A prosthetic hand closes its index and middle fingers by a link from a slider in the palm. If the wearer knocks a finger shut, the link has to give way unharmed.
- Rear end: a 3 mm pin through a post 5.6 mm wide. The post stands on the slider, whose top lies 3.4 mm under the pin's axis. A bronze thimble sits on the pin at each side of the post, 4.2 mm outside and 2.6 mm long.
- Front end: a parallel 3 mm pin 21.2 mm ahead, with one bronze bush, 4.2 mm outside and 5.2 mm long, in a finger slot 5.4 mm wide.
- Two hanks of cord, 1.4 by 0.55 mm, run in figures of eight from the thimbles to the bush and carry the 300 N pull. This part holds cords, thimbles and bush together.
- It pushes the finger open, but folds at roughly 50 N of push and springs back. A finger knocked from fully open to shut brings the two pins about 7 mm closer together.
- -10 to 60 °C. Make 600 a year.

The cords take the pull, so the body only has to position them and to be stiff enough in compression to open the finger. Polyurethane of 55 Shore D, injected round the cords and bronze parts, does both and bonds the set into one piece, if the outside of the bronze is degreased and primed first.

In plan it is a fork. Two legs stand 6 mm apart, 0.2 mm clear of the post on each side, and merge 13 mm from the rear pin. The nose is 5.2 mm wide and clears the finger's slot by 0.1 mm a side.

Seen from the side, the eyes are 6.3 mm high, which leaves 0.5 mm of polyurethane over the cords and keeps the rear eye 0.2 mm clear of the slider. Between them the body narrows to a waist of about 3.1 mm. That is where it folds when the finger is knocked, in a long curve without a notch. The 50 N is an estimate and has to be tested, also cold. The test must fold the link by the full 7 mm and show that it springs back.

The model, in CadQuery:

```python
"""Finger link. Polyurethane of 55 Shore D round two cords: the cords pull, and the waist folds under a push of about 50 N."""

import math
import cadquery as cq


def polar(r, angle):
    return r * math.cos(math.radians(angle)), r * math.sin(math.radians(angle))


LINK_L, LINK_EYE_R, LINK_NOSE, LINK_WAIST, THIMBLE, CORD = 21.2, 3.2, 5, 3, (4.2, 2.6), (1.4, 0.55)  # the cord's hank is so wide and thick
ANCHOR_D = 5.6
LINK_GAP = ANCHOR_D + 0.4
SIDE = cq.Plane(origin=(0, LINK_L, 0), xDir=(1, 0, 0), normal=(0, -1, 0))  # its normal is -Y
EYES = [(0, 0), (LINK_L, 0)]


def mirrored(half):
    """The corners of a polygon that is symmetric about X."""
    return [*half, *[(x, -y) for x, y in half[::-1]]]


def link_leg(width):
    """One leg of a finger link, from the anchor's side to the middle of the finger."""
    rear, front = LINK_GAP / 2 + THIMBLE[1] / 2, THIMBLE[1] / 2
    middle = [(-5, rear), (LINK_EYE_R, rear), (LINK_L - LINK_NOSE, front), (LINK_L + 5, front)]
    corners = [(x, y + k * width / 2) for k in (-1, 1) for x, y in middle[::-k]]
    return cq.Workplane("XY", origin=(0, 0, -LINK_EYE_R)).polyline(corners).close().extrude(2 * LINK_EYE_R)


def make_link_cord():
    r = THIMBLE[0] / 2
    slant = math.degrees(math.asin((2 * r + CORD[1]) / LINK_L))
    wedge = [(0, 0), polar(9, slant - 90), (9, 0), polar(9, 90 - slant), (0, 0)]
    length = LINK_L * math.cos(math.radians(slant))
    side = (
        cq.Sketch()
        .push(EYES)
        .circle(r + CORD[1])
        .circle(r, mode="s")
        .reset()
        .polygon(wedge, mode="s")
        .polygon([(LINK_L - x, -y) for x, y in wedge], mode="s")
        .push([(LINK_L / 2, 0)])
        .rect(length, CORD[1], angle=-slant)
        .rect(length, CORD[1], angle=slant)
        .reset()
        .clean()
    )
    return cq.Workplane(SIDE).placeSketch(side).extrude(2 * LINK_L).intersect(link_leg(CORD[0]))


def link_body():
    """A finger link with its cords and thimbles, as one solid."""
    waist = [(0, LINK_EYE_R + 0.1), (LINK_L / 2, LINK_WAIST / 2 - 0.3), (LINK_L, LINK_EYE_R + 0.1)]
    body = (
        cq.Workplane(SIDE)
        .polyline(mirrored(waist))
        .close()
        .extrude(2 * LINK_L)
        .edges("|Y")
        .edges(">>X[1]")
        .fillet(18)
    )
    eyes = cq.Workplane(SIDE).pushPoints(EYES).circle(LINK_EYE_R).extrude(2 * LINK_L)
    band = cq.Workplane("XY", origin=(LINK_L / 2, 0, 0)).box(LINK_L + 10, 2 * LINK_L, 2 * (LINK_EYE_R - 0.05))

    rear, front, gap = LINK_GAP / 2 + THIMBLE[1], THIMBLE[1], LINK_GAP / 2
    half = [(13, 0.8), (LINK_EYE_R, gap), (-5, gap), (-5, rear), (LINK_EYE_R, rear), (LINK_L - LINK_NOSE, front), (LINK_L + 5, front)]
    plan = (
        cq.Workplane("XY", origin=(0, 0, -5))
        .polyline(mirrored(half))
        .close()
        .extrude(10)
        .edges("|Z")
        .edges(">>X[2]")
        .fillet(0.8)
    )
    return body.union(eyes).intersect(band).intersect(plan)


bores = cq.Workplane(SIDE).pushPoints(EYES).circle(THIMBLE[0] / 2).extrude(2 * LINK_L)
link = link_body().cut(bores)
cord = make_link_cord()
for turn in (0, 180):
    link = link.cut(cord.rotate((0, 0, 0), (1, 0, 0), turn))

result = link
```
